Between a 125 N monitor and its base sits this piece, which lets the screen tilt 3 degrees forward and 10 back and comes off the monitor without tools. Measure from the tilt centre, y rearward, with the cabinet's floor level. Below, it slides on an acetal ring, 53 to 69 mm in radius, shaped to a 170 mm sphere. A retainer presses on its inside at 167 mm radius, and the retainer's key, 76 by 26 mm, must guide and stop the tilt. The cabinet's floor, 3 mm thick, lies 138.5 below the centre. It has slots 15.5 mm wide and 12 long starting at x ±100, y -18 and x ±92, y 56, and holes 9 by 7 mm ending at x ±108, y 34. Ahead of y -35.7 the front half of the case begins; its floor rises 7 degrees forward and needs carrying too, with about 50 N. We need 150,000 a year.

The sliding face is given, so the body is a 3 mm bowl of 170 mm outside radius under a flat plate of 224 by 104 by 4 mm. It is ABS, injection moulded.

Four hooks, 14 mm wide, go up through the floor's slots. Their 6 mm toes slide forward over the floor with 0.25 mm of play, and sloped tips draw the plate up. A window under each toe lets the mould open straight.

A slit on each side frees a claw, 8 mm wide and 4 thick. Its 1.5 mm barb springs into the floor's hole. Pressing the tab, about 79 mm from the root, takes some 3.6 N, or 3.6 × 79 / 21.3 = 13 MPa. The tab hangs 10 mm below the floor to let a finger in.

Two cross ribs at y -72 and -78 reach up to the front half's floor, 0.25 mm short, and take its load as it settles. A slot 26.5 mm wide and 113 long guides the key, and its ends stop the tilt.

CAD program (CadQuery, mm):

```python
"""Saddle. Drawn about the sphere's centre, with the cabinet's floor level."""

from math import asin, cos, radians, sin, tan
import cadquery as cq

WALL, DRAFT, RIB = 3, 1, 1.8
SEAM_Y = 125
BELLY_Z = 41.5
BELLY_SLOPE = 6
PLAY = 0.25
PIVOT_Y = 146
BALL_R, BALL_Z = 170, 183  # the saddle's sphere
TILT = (-3, 10)
SHOE_T = 2
KEY = (76, 26)
WING, WING_T, WING_Y = (224, 104), 4, 20
SADDLE_RIBS_X, SADDLE_RIBS_Y, CROSS_RIBS_Y = (50, 58), (-54, -36, -14, 20, 52), (-72, -78)
HOOKS = [(side * x, y) for x, y in ((100, -18), (92, 56)) for side in (1, -1)]  # the pairs differ, so the stand fits one way only
HOOK, TOE = (14, 4), 6
LATCH_X, LATCH_Y, LATCH_ROOT, BARB, LATCH_TAB, FINGER = 108, 34, 0, 1.5, (8, 22), 10
SADDLE_TOP = BELLY_Z * cos(radians(BELLY_SLOPE)) + (PIVOT_Y - SEAM_Y) * sin(radians(BELLY_SLOPE)) - BALL_Z * cos(radians(BELLY_SLOPE))
WING_REAR = WING_Y + WING[1] / 2


def ball(radius):
    return cq.Workplane("XZ").sphere(radius)


def block(x, y, length, width, depth, taper, z=SADDLE_TOP):
    """A block hanging down from z, centred on x and y; it narrows downwards if taper is positive."""
    lean = 2 * depth * tan(radians(taper))
    return (
        cq.Workplane("XY", origin=(x, y, z))
        .rect(length, width)
        .workplane(offset=-depth)
        .rect(length - lean, width - lean)
        .loft(ruled=True)
    )


def finger_rooms():
    """Between the cabinet's floor and the tabs by which the claws are pressed down."""
    y = WING_REAR + LATCH_TAB[1] / 2
    right, left = [block(side * LATCH_X, y, 2 * LATCH_TAB[0], LATCH_TAB[1], FINGER, DRAFT) for side in (1, -1)]
    return right.union(left)


rim = (BALL_R**2 - (SADDLE_TOP - 2) ** 2) ** 0.5
key_r = BALL_R - WALL + SHOE_T
ends = [key_r * sin(radians(tilt - BELLY_SLOPE) + way * asin(KEY[0] / 2 / key_r)) + way * PLAY for tilt, way in zip(TILT, (-1, 1))]
bezel_floor = cq.Plane(
    origin=(0, (BELLY_Z - BALL_Z) * sin(radians(BELLY_SLOPE)) + (SEAM_Y - PIVOT_Y) * cos(radians(BELLY_SLOPE)), SADDLE_TOP),
    xDir=(1, 0, 0),
    normal=(0, sin(radians(BELLY_SLOPE + DRAFT)), cos(radians(BELLY_SLOPE + DRAFT))),
)

# the cross ribs carry the bezel, which settles on them under the tube's weight
rib_depth = BALL_R + SADDLE_TOP
ribs = cq.Workplane("XY")
for y in CROSS_RIBS_Y:
    ribs = ribs.add(block(0, y, 2 * SADDLE_RIBS_X[0], RIB - 0.2, rib_depth, -0.5, z=SADDLE_TOP + 2 * WALL))
ribs = ribs.combine()
ribs = ribs.cut(cq.Workplane(bezel_floor).workplane(offset=-PLAY).rect(2 * BALL_R, 2 * BALL_R).extrude(BALL_R))
for side in (1, -1):
    for x in SADDLE_RIBS_X:
        ribs = ribs.union(block(side * x, 0, RIB - 0.2, 2 * rim, rib_depth, -0.5))
    for y in SADDLE_RIBS_Y:
        ribs = ribs.union(block(side * (SADDLE_RIBS_X[0] + rim / 2), y, rim, RIB - 0.2, rib_depth, -0.5))
ribs = ribs.intersect(ball(BALL_R - WALL / 2))

lean = WING_T * tan(radians(DRAFT))
wing_top = cq.Sketch().rect(*WING).vertices().fillet(WING_T)
wing_bottom = cq.Sketch().rect(WING[0] - 2 * lean, WING[1] - 2 * lean).vertices().fillet(WING_T - lean)
wing = (
    cq.Workplane("XY", origin=(0, WING_Y, SADDLE_TOP))
    .placeSketch(wing_top, wing_bottom.moved(cq.Location(cq.Vector(0, 0, -WING_T))))
    .loft(ruled=True)
)
for side in (1, -1):  # slits that free the claws
    wing = wing.cut(block(side * (LATCH_X - 5), LATCH_ROOT + WING[1] / 2, 2, WING[1], WING_T, -DRAFT))

saddle = (
    cq.Workplane("XY", origin=(0, 0, SADDLE_TOP))
    .circle(rim)
    .extrude(-BALL_R)
    .intersect(ball(BALL_R))
    .union(wing)
)
for x, y in HOOKS:  # windows under the toes
    saddle = saddle.cut(block(x, y - (TOE + 1) / 2, HOOK[0] + 2, TOE + 1, 2 * WING_T, -DRAFT))
for side in (1, -1):  # finger tabs
    saddle = saddle.union(block(side * LATCH_X, WING_REAR - WING_T + LATCH_TAB[1] / 2, *LATCH_TAB, FINGER + WALL, DRAFT))
saddle = saddle.cut(finger_rooms()).cut(ball(BALL_R - WALL)).union(ribs)

# its ends stop the tilt
saddle = saddle.cut(
    cq.Workplane("XY", origin=(0, sum(ends) / 2, -BALL_R - 1))
    .slot2D(ends[1] - ends[0], KEY[1] + 2 * PLAY, 90)
    .extrude(20)
)

under = WALL + PLAY
for x, y in HOOKS:
    saddle = saddle.union(
        cq.Workplane("YZ", origin=(x, y, SADDLE_TOP))
        .polyline([(0, 0), (HOOK[1], 0), (HOOK[1] - 0.3, under + WALL), (0.2 - TOE, under + WALL), (-TOE, under + 1), (2 - TOE, under), (-0.1, under)])
        .close()
        .extrude(HOOK[0] / 2, both=True)
    )
for side in (1, -1):
    saddle = saddle.union(
        cq.Workplane("YZ", origin=(side * LATCH_X, LATCH_Y, SADDLE_TOP))
        .polyline([(-5, 0), (0, 0), (0, BARB), (-1, BARB)])
        .close()
        .extrude(3, both=True)
    )

result = saddle
```
